- Closes the oil filler on top of a CNC rotary indexer's cast body. Quantity: 400 a year.
- Datum: the spot face round the filler hole, 34 mm across and level.
- Hole: M24 × 1.5, threaded right through a wall about 22 mm thick into the gear chamber.
- A copper washer, 24 mm bore, 30 mm outside and 1.5 mm thick, lies on the spot face and makes the seal.
- The oil stands well below the hole, so only splash reaches the plug from inside.
- Flood coolant and chips fall on it every shift; none may enter the oil.
- It is opened about once a year, with a simple hand tool, and carries no load but its own tightening.

The plug has to clamp a copper washer evenly, keep coolant out, and still come undone after a year under chips. It is turned and threaded from C45 bar, then zinc plated against the coolant.

- **Head:** 32 mm across. It covers the whole 30 mm washer and stays inside the 34 mm spot face. It is 4.5 mm high, with its rim chamfered.
- **Slot:** 2.5 mm wide and 2 mm deep, for a flat blade. It runs right across the head, so packed chips can be brushed out at either end. 2.5 mm of solid head remains under it.
- **Undercut:** 3 mm long and 1.1 mm deep below the head. The washer takes up only 1.5 mm, so without the undercut the thread's run-out would enter the hole and could bind before the head clamps.
- **Thread:** 10 mm long, with a 1 mm chamfer to start it by hand.

The model, in FreeCAD:

```python
"""Oil plug, head up. z = 0 is the underside of the head, which the washer holds 1.5 mm above the spot face."""

import FreeCAD as App
import Part
from FreeCAD import Vector


def chamfered(profile):
    """The corners of a profile; a third number breaks its corner by so much."""
    points = []
    for k, (u, v, *edge) in enumerate(profile):
        corner = Vector(u, 0, v)
        if edge:
            for p in (profile[k - 1], profile[(k + 1) % len(profile)]):
                side = Vector(p[0] - u, 0, p[1] - v).normalize()
                points.append(corner + side * edge[0])
        else:
            points.append(corner)
    return points


def half_section(profile, grooves=()):
    """The face of a turned piece; a groove is (face radius, root radius, z, width)."""
    points = chamfered(profile)
    section = Part.Face(Part.makePolygon(points + points[:1]))
    for face, root, z, width in grooves:
        corners = [(root, z), (face, z), (face, z + width), (root, z + width), (root, z)]
        groove = Part.Face(Part.makePolygon([Vector(u, 0, v) for u, v in corners]))
        section = section.cut(groove).Faces[0]
    return section


def block(xs, ys, zs):
    """A box between three pairs of coordinates."""
    sizes = [abs(b - a) for a, b in (xs, ys, zs)]
    return Part.makeBox(*sizes, Vector(min(xs), min(ys), min(zs)))


FILLER_D = 32
FILLER_THREAD = (24, 1.5)
PLUG_H, PLUG_L, PLUG_SLOT = 4.5, 13, (2.5, 2)
OIL_PLUG = [(0, -PLUG_L), (FILLER_THREAD[0] / 2, -PLUG_L, 1), (FILLER_THREAD[0] / 2, 0), (FILLER_D / 2, 0), (FILLER_D / 2, PLUG_H, 0.8), (0, PLUG_H)]
PLUG_GROOVES = [(FILLER_THREAD[0] / 2, FILLER_THREAD[0] / 2 - 1.1, -3, 3)]

part = half_section(OIL_PLUG, PLUG_GROOVES).revolve(Vector(0, 0, 0), Vector(0, 0, 1), 360)
slot = block((-FILLER_D, FILLER_D), (-PLUG_SLOT[0] / 2, PLUG_SLOT[0] / 2), (PLUG_H - PLUG_SLOT[1], PLUG_H))

result = part.cut(slot).removeSplitter()
Part.show(result)
```
